When a busway riser burns, its clamping and seals fail, and four copper bars would slide down the housing. Two of these parts, one on each edge of the bars, must then carry them: 410 N for the pair, at 950 °C, without joining the phases electrically.

Heights are from the bars' middle line, widths from the middle of the stack.
- Each insulated bar has a hollow across its edge: radius 23.75, centred at height 77. The copper lies within ±13.75 across.
- Rigid boards flank the stack at ±15.
- The cover's inner face is at height 64. A steel cleat on it, centred 1.25 to the front of the stack's middle, is 16 along the bars, 20 across and 4 thick, its corners rounded to 2, with weld fillets of 3 along its two 16 mm edges.
- Closing the cover must put no load on this part.

Yearly need: 12,000.

Only a ceramic insulates and bears load at 950 °C, so this is alumina, pressed and fired. One section runs right across the stack, so it leaves the die along its 28 width. That width covers all four copper bars and leaves 1 to each board.

The underside is an arc of radius 23, 0.75 clear of the insulation, so the cover closes freely. A groove 17 wide and 4.5 deep takes the cleat with 0.5 of play and runs right through, past the welds. The bars slip about 1.5 before the load is taken up.

Half the load, 205 N, on the groove's wall is about 3.7 MPa, as the cleat's flat side meets it over 16 x 3.5. At least 3.7 of alumina remains between the groove's corners and the arc. The length is cut at 36, because the full arc would run out to sharp edges at 38; the corners at the back are rounded to 0.5.

The part in OpenSCAD (millimetres):

```openscad
// Bar stop. Alumina key across the four live bars; the groove in its back takes the cleat. The origin is the middle of the live stack

$fn = 96;

HEIGHT = 165;
SHEET = 2.5;
BAR_HEIGHT = 120; // centred in the housing
WRAP = 1.25; // thirteen layers of mica
TROUGH_DEPTH = 16;
ROOM_HEIGHT = HEIGHT - 2 * (TROUGH_DEPTH + SHEET);
SCALLOP_RADIUS = 25; // gentle enough for the tape to follow
SCALLOP_DEPTH = 8; // leaves 520 mm2
SCALLOP_Z = BAR_HEIGHT / 2 - SCALLOP_DEPTH + SCALLOP_RADIUS;
STOP_PLAY = 0.75; // to the wrap, so that closing the cover puts no load on the stop
STOP_LENGTH = 36;
STOP_WIDTH = 28; // between the packers
STOP_CORNER = 0.5;
CLEAT_LENGTH = 16;
CLEAT_THICKNESS = 4;
CLEAT_PLAY = 0.5; // in the stop's groove

// Rounds inner and outer corners alike
module rounded(r) {
    offset(r = r) offset(r = -2 * r) offset(delta = r) children();
}

module section() {
    intersection() {
        translate([0, SCALLOP_Z])
            circle(SCALLOP_RADIUS - WRAP - STOP_PLAY);
        rounded(STOP_CORNER)
            difference() {
                square([STOP_LENGTH, ROOM_HEIGHT], center = true);
                translate([0, ROOM_HEIGHT / 2])
                    square([CLEAT_LENGTH + 2 * CLEAT_PLAY, 2 * (CLEAT_THICKNESS + CLEAT_PLAY)], center = true);
            }
    }
}

module stop() {
    rotate([90, 0, 0])
        linear_extrude(height = STOP_WIDTH, center = true)
            section();
}

stop();
```
